A robot's base motor hangs on a steel bracket that can move away from two cast lugs to tighten a toothed belt. Jack screws set the tension. This part then fills the gap at each lug and keeps the setting.

- Gap between lug and bracket: 4 mm nominal. Thin foils make up the last tenths.
- Contact area at each lug: 14 mm wide and 34 mm high, centred on an M5 jack screw.
- Two M5 clamping screws pass through the gap, 10 mm above and 10 mm below the jack screw.
- It must go in and come out from below by hand, with all three screws in place and only the clamping screws loosened.
- Load: compression from the two screws, about 7 kN each, plus the belt's pull.
- Inside a closed housing, for the robot's life, without rusting.
- 600 a year.

Three screws stand in a row in the gap, so the shim has to be a fork. Its slot is 5.5 mm wide and open at one end. It slides up past all three M5 screws and ends 12.75 mm from the jack's centre, just clear of the lowest one.

The body is 13 mm wide, to stay within the 14 mm contact, which leaves two legs of 3.75 mm. Below the slot the plate runs on to 24.5 mm from the jack. The contact ends at 17 mm, so 7.5 mm hangs out as a tab for the fingers.

About 275 mm² bears between lug and bracket. Two screws at 7 kN put some 50 MPa on it, which neither the shim nor a cast aluminium lug minds.

It is laser cut from 3 mm stainless 304 sheet. The sheet's thickness is the working size, so no face is machined, and without plating there is no coat to creep or rust. Corners are rounded to 1.5 mm.

The shim is 1 mm thinner than the nominal gap, to leave room for foils. A belt that is 0.4 mm short brings the bracket 0.2 mm nearer to the lugs, and a 4 mm shim would not enter the 3.8 mm gap at the right tension. Foils of the same steel and outline, from 0.5 mm down to 0.05 mm thick, are pushed up together with the shim and make up the remaining 1 mm or so; with that short belt it is 0.8 mm.

The model, in build123d:

```python
"""Belt shim. The origin is on the jack screw's axis; +Y points down in the robot, toward the tab."""

from build123d import *

CLEARANCE = {3: 3.4, 4: 4.5, 5: 5.5, 6: 6.6, 8: 9, 10: 11}
SHIM = 3  # the gap is 4 nominal; foils of the same outline make up the rest

with BuildPart() as shim:
    with BuildSketch():
        with Locations((0, 4)):
            RectangleRounded(13, 41, 1.5)
        with Locations((0, -10)):
            SlotCenterToCenter(40, CLEARANCE[5], 90, mode=Mode.SUBTRACT)
    extrude(amount=SHIM)

result = shim.part
```
